A robotic mower's nose rolls on two free-turning casters. Design the piece that links the swivel in the chassis to the wheel's axle.

- Swivel: two 8 x 19 x 6 mm ball bearings with a 24 mm spacer between them. The lowest face is 114 mm above the ground, and an M8 nut 9.2 mm high goes on top.
- Wheel: 90 mm across and 50 mm wide, barrel-shaped. It has the same bearings and spacer, 36 mm over all, and its own M8 nut.
- The wheel's centre trails the swivel axis by 30 mm, with no sideways offset.
- Load: 70 N upward and 70 N rearward together at the wheel's centre, when one caster meets an edge.
- Grass must not pack between wheel and stem.
- The caster turns full circle within a radius of 90 mm.
- Wet all season. 30,000 a year.

A fork would hold the axle at both ends, but it traps grass on both sides. One bent rod on one side leaves the wheel open, and needs no weld. Stainless 304 needs no coating, which the bearings would rub off.

The rod is 10 mm across. It comes down from the swivel, steps 36 mm sideways at a height of 98 mm, slants down and 30 mm back, and turns in to become the axle. Bends have a 12 mm radius. It passes the tyre's side with about 6 mm to spare.

Both ends are milled to 8 mm over 48 mm: 36 for bearings and spacer, the rest for the threaded end and nut. The step from 10 to 8 mm is the shoulder that each nut clamps against.

The worst place is the swivel's shoulder. There 70 N acts at 69 mm and 70 N at 30 mm, or 6.9 N m. On 50 mm³ this gives 138 MPa, below the steel's yield of about 205 MPa.

The model, in FreeCAD:

```python
"""Caster stem."""

import math
import FreeCAD as App
import Part
from FreeCAD import Vector

B698 = (8, 19, 6)
CASTER_D = 90
TRAIL = 30
STEM_D, STEM_BEND, STEM_SIDE, CRANK_Z, STEM_TOP, STEM_TIP = 10, 12, 36, 98, 162, 30
SWIVEL_Z = 114
CASTER_TYRE = ((45, 0), (44, 13, 30), (34, 25.5, 9), (22, 24, 8), (14, 18))  # corners: radius, half width and, where there is one, the rounding that trims them


def peg(d, z0, z1):
    """A round boss or hole on the z axis: d across, from z0 up to z1."""
    return Part.makeCylinder(d / 2, z1 - z0, Vector(0, 0, z0))


def stem_path():
    return (0, 0, STEM_TOP), (0, 0, CRANK_Z), (0, STEM_SIDE, CRANK_Z), (TRAIL, STEM_SIDE, CASTER_D / 2), (TRAIL, -STEM_TIP, CASTER_D / 2)


def rounded_wire(points, radius):
    """An open wire through the points, with its corners rounded."""
    points = [Vector(*p) for p in points]
    edges, start = [], points[0]
    for before, corner, after in zip(points, points[1:], points[2:]):
        u, v = (corner - before).normalize(), (after - corner).normalize()
        half = u.getAngle(v) / 2
        setback = radius * math.tan(half)
        a, b = corner - u * setback, corner + v * setback
        middle = corner + (v - u).normalize() * (radius / math.cos(half) - radius)
        edges += [Part.LineSegment(start, a).toShape(), Part.Arc(a, middle, b).toShape()]
        start = b
    edges.append(Part.LineSegment(start, points[-1]).toShape())
    return Part.Wire(edges)


path, shoulder = stem_path(), CASTER_TYRE[-1][1]
line = rounded_wire([(0, 0, SWIVEL_Z), *path[1:-1], (TRAIL, shoulder, CASTER_D / 2)], STEM_BEND)
profile = Part.Wire(Part.makeCircle(STEM_D / 2, Vector(0, 0, SWIVEL_Z)))
stem = line.makePipeShell([profile], True, False)

swivel = peg(B698[0], SWIVEL_Z, STEM_TOP)
axle_place = App.Placement(Vector(TRAIL, 0, CASTER_D / 2), App.Rotation(Vector(1, 0, 0), 90))
axle = peg(B698[0], -shoulder, STEM_TIP).transformed(axle_place.toMatrix())
stem = stem.fuse([swivel, axle]).removeSplitter()

result = stem
Part.show(result)
```
